- Slides to lock a prosthetic wrist at -30°, 0° or 30°.
- Datum: front face of the wrist base and the forearm's centreline; "up" is toward the palm.
- Rotor: 18 mm wide, radius 13.5 mm on the side of its slots and 12 mm on top, its axis 6 mm in front of the face. Its slots are 2.16 mm wide; when locked, one points down and lies just behind the face.
- The rotor presses with up to 2,280 N, forward or back, spread over its 18 mm. Base and front covers can support the part from about 19 mm apart outward.
- Room: a base 48 mm across and 8 mm deep, with flat covers in front.
- A thumb button sits 12.5 mm in front of the face, 22 mm up. A push from behind the hand must lock again.
- Two springs, 3.6 mm across, lie 4 mm behind the face and 3 mm either side of centre; they push up with 9 to 15 N.
- A sprung 3 mm ball, 14.3 mm down, must hold the free position.
- 300 a year; greased, some damp.

The load bends a short beam, and thickness is what helps. In the slot only 2.1 mm fits. Just outside the rotor, 11.5 mm below the centreline, the bolt steps up to a 2.9 mm bar. Beside the rear tab that section has 8.1 mm³ and sees 4.8 N m: about 600 MPa. 420 steel at 34 HRC yields near 900 MPa.

Bar, two upright tabs and spring heel stand out on both sides of the plate. Investment casting forms them together; edges and step are milled, and both sides are ground after hardening, for 0.06 mm of play.

The travel is 4.1 mm. It takes the bolt's edge from 8.2 to 12.3 mm below the centreline, where the rotor reaches 12.1. The ball catches behind the bar's step when free and sits in a shallow cone when locked. The bolt's edges have a 0.3 mm lead-in.

The model, in build123d:

```python
"""Lock plate. X points up, toward the palm, and Z forward. Z = 0 is the plate's rear face, 2.1 mm behind the front face of the wrist base.

BASE_X, BUTTON_X and the tabs' ends are counted along the forearm instead: there the base's front face is at -14, and forward is negative.
"""

import math
from build123d import *

FAR = 150  # well past every edge of the plate
SIDES = (1, -1)
LEAD_IN = 0.3
BUTTON_X = -26.5
BASE_X = (-14, -6)
ROTOR_W = 18
LOCK_W, LOCK_WINDOW_W, LOCK_Z, LOCK_TRAVEL, LOCK_TAB, REAR_TAB = 24, 18.8, (-16.2, -8.2, 15), 4.1, (9, -30), (6, -22)  # tabs: width and end
LOCK_T = 2.1
LOCK_SHOULDER = 17
LOCK_TOP = 22
LOCK_BOTTOM = -19.6
TAB_T, LOCK_CORNER_R = 2, 1.05
LOCK_STEP_Z, LOCK_STEP, LOCK_STEP_R = -11.5, 0.8, 0.5
LOCK_HEEL_T = 1.5
LOCK_HEEL_H = 3.2
BALL_PAST_STEP = 1.3
PLUNGER_Z = LOCK_STEP_Z - LOCK_TRAVEL + BALL_PAST_STEP
HOME_D, HOME_ANGLE, HOME_OFFSET = 4.6, 140, 0.3


def frame(origin, z_dir, x_dir=None):
    return Location(Plane(origin=origin, z_dir=z_dir, x_dir=x_dir))


SIDE = Plane.XZ  # side view of the plate


def outline(points, plane=Plane.XY, radius=0):
    with BuildSketch(plane) as sketch:
        clockwise = sum(a[0] * b[1] - a[1] * b[0] for a, b in zip(points, [*points[1:], points[0]])) < 0
        Polygon(*(points[::-1] if clockwise else points), align=None)
        if radius:
            fillet(sketch.vertices(), radius)
    return sketch.sketch


def oblong(plane, centre, length, width, radius=0):
    with BuildSketch(plane) as sketch:
        with Locations(centre):
            if 2 * radius >= min(length, width):
                SlotOverall(max(length, width), min(length, width), rotation=90 * (width > length))
            elif radius:
                RectangleRounded(length, width, radius)
            else:
                Rectangle(length, width)
    return sketch.sketch


def rod(start, direction, diameter, length, mode=Mode.ADD):
    with Locations(frame(start, direction)):
        Cylinder(diameter / 2, length, align=(Align.CENTER, Align.CENTER, Align.MIN), mode=mode)


def hole(mouth, direction, diameter, depth):
    rod(mouth, direction, diameter, depth, Mode.SUBTRACT)


def block(xs, ys, zs, mode=Mode.ADD):
    with Locations((min(xs), min(ys), min(zs))):
        Box(*(abs(b - a) for a, b in (xs, ys, zs)), align=Align.MIN, mode=mode)


LOCK_X = BASE_X[0] + LOCK_T
HOME_SLOPE = math.radians(90 - HOME_ANGLE / 2)
HOME_DEPTH = HOME_D / 2 * math.tan(HOME_SLOPE)


def lock_plate_outline():
    with BuildSketch() as sketch:
        add(oblong(Plane.XY, ((LOCK_Z[0] + LOCK_SHOULDER) / 2, 0), LOCK_SHOULDER - LOCK_Z[0], LOCK_W, 2.2))
        for end, (width, _) in ((LOCK_TOP, LOCK_TAB), (LOCK_BOTTOM, REAR_TAB)):
            add(oblong(Plane.XY, (end / 2, 0), abs(end), width))
        fillet([v for v in sketch.vertices() if LOCK_BOTTOM + 1 < v.X < LOCK_TOP - 1 and abs(v.Y) < LOCK_TAB[0]], LOCK_CORNER_R)
    return sketch.sketch


def lock_window():
    """Its lower edge is the bolt, which runs straight out past the rotor's sides."""
    with BuildSketch() as sketch:
        half, relief = LOCK_WINDOW_W / 2, ROTOR_W / 2 + LOCK_CORNER_R
        corners = [(LOCK_Z[1], relief), (LOCK_Z[1] + 2.2, relief), (LOCK_Z[1] + 4, half), (LOCK_Z[2], half)]
        add(outline(corners + [(z, -y) for z, y in corners[::-1]], radius=LOCK_CORNER_R))
    return sketch.sketch


def lock_bar():
    """Behind the plate, from the step with its round root to the lower end."""
    root = LOCK_STEP_Z + LOCK_STEP_R
    with BuildPart() as part:
        with BuildSketch(SIDE):
            add(outline([(root, 0), (-FAR, 0), (-FAR, -LOCK_STEP), (LOCK_STEP_Z, -LOCK_STEP), (LOCK_STEP_Z, -LOCK_STEP_R)]))
            with Locations((root, -LOCK_STEP_R)):
                Circle(LOCK_STEP_R, mode=Mode.SUBTRACT)
        extrude(amount=LOCK_W, both=True)
        extrude(lock_plate_outline(), LOCK_T, both=True, mode=Mode.INTERSECT)
    return part.part


LOCK_TABS = [((end, end - side * TAB_T), (-width / 2, width / 2), (0, LOCK_X - reach)) for side, end, (width, reach) in zip(SIDES, (LOCK_TOP, LOCK_BOTTOM), (LOCK_TAB, REAR_TAB))]
LOCK_HEEL = ((LOCK_TOP, LOCK_TOP - LOCK_HEEL_T), LOCK_TABS[0][1], (0, -LOCK_HEEL_H))

with BuildPart() as part:
    extrude(lock_plate_outline() - lock_window(), LOCK_T)
    chamfer([edge for face in part.faces().filter_by(Axis.Z) for edge in face.inner_wires()[0].edges()], LEAD_IN)
    add(lock_bar())
    for tab in (*LOCK_TABS, LOCK_HEEL):
        block(*tab)
    with Locations((PLUNGER_Z - HOME_OFFSET, 0, -LOCK_STEP)):
        Cone(HOME_D / 2, 0, HOME_DEPTH, align=(Align.CENTER, Align.CENTER, Align.MIN), mode=Mode.SUBTRACT)
    hole((LOCK_TOP, 0, LOCK_X - BUTTON_X), (-1, 0, 0), 2, TAB_T)

result = part.part
```
